This piece joins a feeder's motor to its belt case. The whole head hangs from it in a split collar. Datum: top of the case, on the motor's axis.

- **Case:** 128 mm port in a 7 mm roof, with M6 threads at the corners of a 106 mm square.
- **Belt pulley:** 118 mm across, turning from 6 mm below the datum downwards. Its 36 mm hub reaches up to 1 mm below.
- **Collar:** 75 mm bore, 30 mm thick, upper face at 64 mm. It must turn when slackened.
- **Motor:** 100 mm flange resting at 64 mm, 45 mm spigot, four M6 threads on a 60 mm circle, 19 mm shaft.
- **Loads at the collar:** 600 N sideways, 0.23 m below it, and 810 N upwards, 0.16 m off the axis.
- Low mass matters. 1,200 a year.

If both loads act in one plane, the neck carries 600 x 0.23 + 810 x 0.16 = 268 Nm. A 75 mm neck with a 45 mm bore and four screw holes has a section modulus of about 34,000 mm³, so the stress is only 8 MPa. Aluminium A356 is ample and keeps the head light. Sand casting suits the thick, hollow shape at this volume.

The neck is turned to 74.96 mm, to run in the collar. Its shoulder lies at 33.5 mm, so the 30 mm collar is trapped between shoulder and motor flange with 0.5 mm of play.

Below, the body widens to 100 mm and ends in a 14 mm plate with bulging sides. A 127.9 mm spigot, 4 mm deep, centres it in the port and stays 2 mm clear of the pulley. The body is cored from below up to 20 mm, which saves metal and gives room for the motor's screw heads.

The model, in FreeCAD:

```python
"""Motor neck."""

import math
import FreeCAD as App
import Part
from FreeCAD import Vector

Z = Vector(0, 0, 1)
CLEAR = {3: 3.4, 4: 4.5, 5: 5.5, 6: 6.6, 8: 9, 10: 11, 12: 13}
STOCK, EDGE = 2, 0.5  # castings' machining stock; lead-in chamfers
RUN = 0.05
NECK_D = 75
COLLAR_T = 30
COLLAR_Z = 64
PORT_D = 128
PLATE, PLATE_BULGE, PLATE_BOLTS, PLATE_SEAT, SPIGOT_H = 130, 6, 106, 5, 4
PLATE_SCREWS = [(i * PLATE_BOLTS / 2, j * PLATE_BOLTS / 2) for i in (-1, 1) for j in (-1, 1)]
NECK_T, NECK_BASE, NECK_SEAT, MOTOR_SPIGOT, MOTOR_BOLTS = 14, 100, 22, 45, 60


def polar(r, angle):
    return (r * math.cos(math.radians(angle)), r * math.sin(math.radians(angle)))


def turned(points):
    """A half section of (radius, height) points, revolved about Z."""
    corners = [Vector(r, 0, z) for r, z in points]
    face = Part.Face(Part.makePolygon(corners + corners[:1]))
    return face.revolve(Vector(0, 0, 0), Z, 360)


def cushion(w, bulge, corner, z, inset=0):
    """A square with bulging sides and round corners, drawn in by the inset."""
    radius = ((w / 2) ** 2 + bulge ** 2) / (2 * bulge)
    shift = radius - w / 2 - bulge  # from the middle back to the centre of a side's arc
    c = (math.sqrt(2 * (radius - corner) ** 2 - shift ** 2) - shift) / 2  # centre of a corner, in x and y
    half = math.atan2(c, c + shift)
    edges = []
    for k in range(4):
        turn = k * math.pi / 2
        rotation = App.Rotation(Z, 90 * k)
        side = Part.Circle(rotation.multVec(Vector(-shift, 0, 0)) + Vector(0, 0, z), Z, radius - inset)
        edges.append(Part.ArcOfCircle(side, turn - half, turn + half).toShape())
        rounding = Part.Circle(rotation.multVec(Vector(c, c, 0)) + Vector(0, 0, z), Z, corner - inset)
        edges.append(Part.ArcOfCircle(rounding, turn + half, turn + math.pi / 2 - half).toShape())
    return Part.Wire(edges)


def bore(places, way, d, depth):
    """Round holes from the places inward."""
    return [Part.makeCylinder(d / 2, depth, Vector(*p), way) for p in places]


def plate_casting(thick):
    """The cushion-shaped plate and its spigot, as cast."""
    slope = math.tan(math.radians(3))
    plate = Part.makeLoft([
        cushion(PLATE, PLATE_BULGE, 10, -STOCK),
        cushion(PLATE, PLATE_BULGE, 10, thick, (thick + STOCK) * slope),
    ], True, True)
    plate = plate.makeFillet(2.5, [e for e in plate.Edges if e.CenterOfMass.z > thick - 0.01])
    r = PORT_D / 2 + STOCK
    spigot = Part.makeCone(r, r - SPIGOT_H * slope, SPIGOT_H, Vector(0, 0, -STOCK), -Z)
    return plate.fuse(spigot)


PLATE_SHAPE = [(PORT_D / 2 - RUN - EDGE, -SPIGOT_H), (PORT_D / 2 - RUN, EDGE - SPIGOT_H), (PORT_D / 2 - RUN, 0), (0.72 * PLATE, 0)]


def fit_plate(part):
    """The seat, spigot and four sunk screws of such a plate."""
    part = part.cut(turned([(0, -SPIGOT_H), *PLATE_SHAPE, (PLATE_SHAPE[-1][0], -10), (0, -10)]))
    for tool in bore([(*p, PLATE_SEAT) for p in PLATE_SCREWS], Z, 11, 15):
        part = part.cut(tool)
    for tool in bore([(*p, PLATE_SEAT) for p in PLATE_SCREWS], -Z, CLEAR[6], PLATE_SEAT):
        part = part.cut(tool)
    return part


NECK_SHAPE = [(NECK_BASE / 2, NECK_T + 1), (NECK_BASE / 2, COLLAR_Z - COLLAR_T - 5), (NECK_BASE / 2 - 4.5, COLLAR_Z - COLLAR_T - 0.5), (NECK_D / 2 - 0.02, COLLAR_Z - COLLAR_T - 0.5), (NECK_D / 2 - 0.02, COLLAR_Z - EDGE), (NECK_D / 2 - 0.02 - EDGE, COLLAR_Z)]
MOTOR_SCREWS = [polar(MOTOR_BOLTS / 2, 45 + 90 * k) for k in range(4)]


def neck_casting():
    low = COLLAR_Z - COLLAR_T + STOCK
    body = turned([
        (0, NECK_T - 1),
        (NECK_BASE / 2 + STOCK + 1, NECK_T - 1),
        (NECK_BASE / 2 + STOCK, low - 4),
        (NECK_BASE / 2 - 3, low),
        (NECK_D / 2 + STOCK + 1, low),
        (NECK_D / 2 + STOCK, COLLAR_Z + STOCK),
        (0, COLLAR_Z + STOCK),
    ])
    hollow = turned([
        (0, -SPIGOT_H - STOCK),
        (42, -SPIGOT_H - STOCK),
        (39, NECK_SEAT - 5),
        (36, NECK_SEAT - STOCK),
        (0, NECK_SEAT - STOCK),
    ])
    return plate_casting(NECK_T).fuse(body).removeSplitter().cut(hollow)


neck = fit_plate(neck_casting())
neck = neck.cut(turned([*NECK_SHAPE, (0, COLLAR_Z), (0, COLLAR_Z + 5), (NECK_BASE, COLLAR_Z + 5), (NECK_BASE, NECK_T + 1)]))
neck = neck.cut(turned([
    (0, 0),
    (MOTOR_SPIGOT / 2, 0),
    (MOTOR_SPIGOT / 2, COLLAR_Z - EDGE),
    (MOTOR_SPIGOT / 2 + EDGE, COLLAR_Z),
    (0, COLLAR_Z),
]))
for tool in bore([(*p, NECK_SEAT) for p in MOTOR_SCREWS], -Z, 11, 5):
    neck = neck.cut(tool)
for tool in bore([(*p, NECK_SEAT) for p in MOTOR_SCREWS], Z, CLEAR[6], COLLAR_Z):
    neck = neck.cut(tool)

result = neck.removeSplitter()
Part.show(result)
```
